The upper clamping plate of a quadcopter's frame closes the joint over four arms and is also the floor of the electronics bay. Coordinates are from the aircraft's centre, y forward.

- Arms below, at ±41.35° to the x axis on both sides: M3 screws come up at 25 and 40 mm; a circuit board later covers the inner four. Another M3 goes down at 52.5 mm.
- Four fixed M3 studs on a 20 x 20 mm square pass through.
- M3 screws from below: posts at (±35, ±50), camera bracket at (±6, 51).
- To be tied on: a capacitor 12.5 mm across, lying along x at (35, 0), and a receiver 22 x 12 mm at (0, 35).
- Lamp wires go down at about (±22, 44).
- A 100 N knock at one motor lifts the plate with about 515 N at 52.5 mm.
- 100 a year; damp air.

A board covers the ends of four arm screws, so the plate carries clinch nuts for all eight, pressed in from above. The screws pull them further into their seats. Plain steel clinch nuts need a sheet softer than 7075-T6, hence 6061-T6, milled at 2.5 mm thick. The nuts' 4.2 mm holes stay sharp, with their centres at least 8.7 mm from any other hole or edge.

The outline, 90 x 114 mm, takes in the posts with 7 mm from their centres to the front and rear edges. Holes over the fixed studs are 3.4 mm, so that the plate drops on easily; the other screw holes are 3.2 mm.

Pairs of 6 x 3.2 mm slots beside the capacitor and the receiver take cable ties. Two 12 x 15 mm windows at (±22, 44) let the lamp wires down. A 14 mm centre hole and two more windows save weight. The stress under 515 N is to be tested.

CAD program (build123d, mm):

```python
"""Middle plate. Of an alloy that is soft enough to flow into the arms' clinch nuts."""

import math
from build123d import *

CORNERS = [(-1, -1), (1, -1), (1, 1), (-1, 1)]  # rear left, rear right, front right, front left
SIDES = (-1, 1)
M3_CLEAR = 3.4
M3_CLOSE = 3.2
PRESS_NUT_HOLE = 4.2
HOLE_LEAD_IN = 0.3
ROTOR_X = 125
ROTOR_Y = 110  # half the fore-and-aft spacing
ARM_ANGLE = math.degrees(math.atan2(ROTOR_Y, ROTOR_X))
ARM_ANGLES = [180 + ARM_ANGLE, -ARM_ANGLE, ARM_ANGLE, 180 - ARM_ANGLE]
PLATE_T = 2.5
ARM_SCREWS = (25, 40)
STAND_SCREW = 52.5
KEY_BORE = 14
STACK_PITCH = 20  # 20 x 20 controller pattern
POST_X, POST_Y = 35, 50
MIDDLE_W, MIDDLE_L, MIDDLE_R = 90, 114, 7
WINDOW_R, BLEND_R, LAMP_WINDOW = 4, 6, (22, 44)
TIE_SLOT_L = 6
TIE_SLOT_W = 3.2
CAP_D = 12.5
CAP_TIE_X = 35
RECEIVER_L = 12
RECEIVER_Y = 35
CAMERA_BASE_Y = 51
CAMERA_SCREW_X = 6


def polar(radius, angle):
    return radius * math.cos(math.radians(angle)), radius * math.sin(math.radians(angle))


def on_arms(*stations):
    return [polar(station, angle) for angle in ARM_ANGLES for station in stations]


def square(width, length, y=0):
    return [(sx * width / 2, y + sy * length / 2) for sx, sy in CORNERS]


POSTS = square(2 * POST_X, 2 * POST_Y)
STACK = square(STACK_PITCH, STACK_PITCH)
CAMERA_SCREWS = [(side * CAMERA_SCREW_X, CAMERA_BASE_Y) for side in SIDES]


def led_in_hole(d, thickness):
    """A through hole from z = 0 up, chamfered at both mouths. Holes for press nuts stay sharp."""
    bore, mouth = d / 2, d / 2 + HOLE_LEAD_IN
    with BuildPart() as hole:
        with BuildSketch(Plane.XZ):
            Polygon((0, 0), (mouth, 0), (bore, HOLE_LEAD_IN), (bore, thickness - HOLE_LEAD_IN), (mouth, thickness), (0, thickness), align=None)
        revolve(axis=Axis.Z)
    return hole.part


def waisted(width, length, corner, side_waist, end_waist):
    """A plate's outline with hollow sides and ends; a waist is (chord, depth)."""
    with BuildSketch() as outline:
        RectangleRounded(width, length, corner)
        for waist, edge, start in ((side_waist, width / 2, 0), (end_waist, length / 2, 90)):
            if waist:
                chord, depth = waist
                radius = chord ** 2 / (8 * depth) + depth / 2
                with PolarLocations(edge - depth + radius, 2, start):
                    Circle(radius, mode=Mode.SUBTRACT)
                along = (lambda v: (v.Y, v.X)) if start == 0 else (lambda v: (v.X, v.Y))
                fillet([v for v in outline.vertices() if abs(abs(along(v)[0]) - chord / 2) < 0.01 and abs(abs(along(v)[1]) - edge) < 0.01], BLEND_R)
    return outline.sketch


outline = waisted(MIDDLE_W, MIDDLE_L, MIDDLE_R, (48, 3), None)
hole, stud_hole = led_in_hole(M3_CLOSE, PLATE_T), led_in_hole(M3_CLEAR, PLATE_T)
with BuildPart() as plate:
    extrude(outline, amount=PLATE_T)
    with BuildSketch():
        Circle(KEY_BORE / 2)
        with Locations((0, -40)):
            RectangleRounded(44, 22, WINDOW_R)
        with Locations((-31, 0)):
            RectangleRounded(12, 26, WINDOW_R)
        with Locations(*[(side * LAMP_WINDOW[0], LAMP_WINDOW[1]) for side in SIDES]):
            RectangleRounded(12, 15, WINDOW_R)
        with Locations((CAP_TIE_X, 0)):  # for the cable ties
            with GridLocations(0, CAP_D + TIE_SLOT_W, 1, 2):
                SlotOverall(TIE_SLOT_L, TIE_SLOT_W)
        with Locations((0, RECEIVER_Y)):
            with GridLocations(0, RECEIVER_L + TIE_SLOT_W, 1, 2):
                SlotOverall(TIE_SLOT_L, TIE_SLOT_W)
    extrude(amount=PLATE_T, mode=Mode.SUBTRACT)
    with Locations(*on_arms(STAND_SCREW), *POSTS, *CAMERA_SCREWS):
        add(hole, mode=Mode.SUBTRACT)
    with Locations(*STACK):
        add(stud_hole, mode=Mode.SUBTRACT)
    with Locations(*on_arms(*ARM_SCREWS)):
        Hole(PRESS_NUT_HOLE / 2)

result = plate.part
```
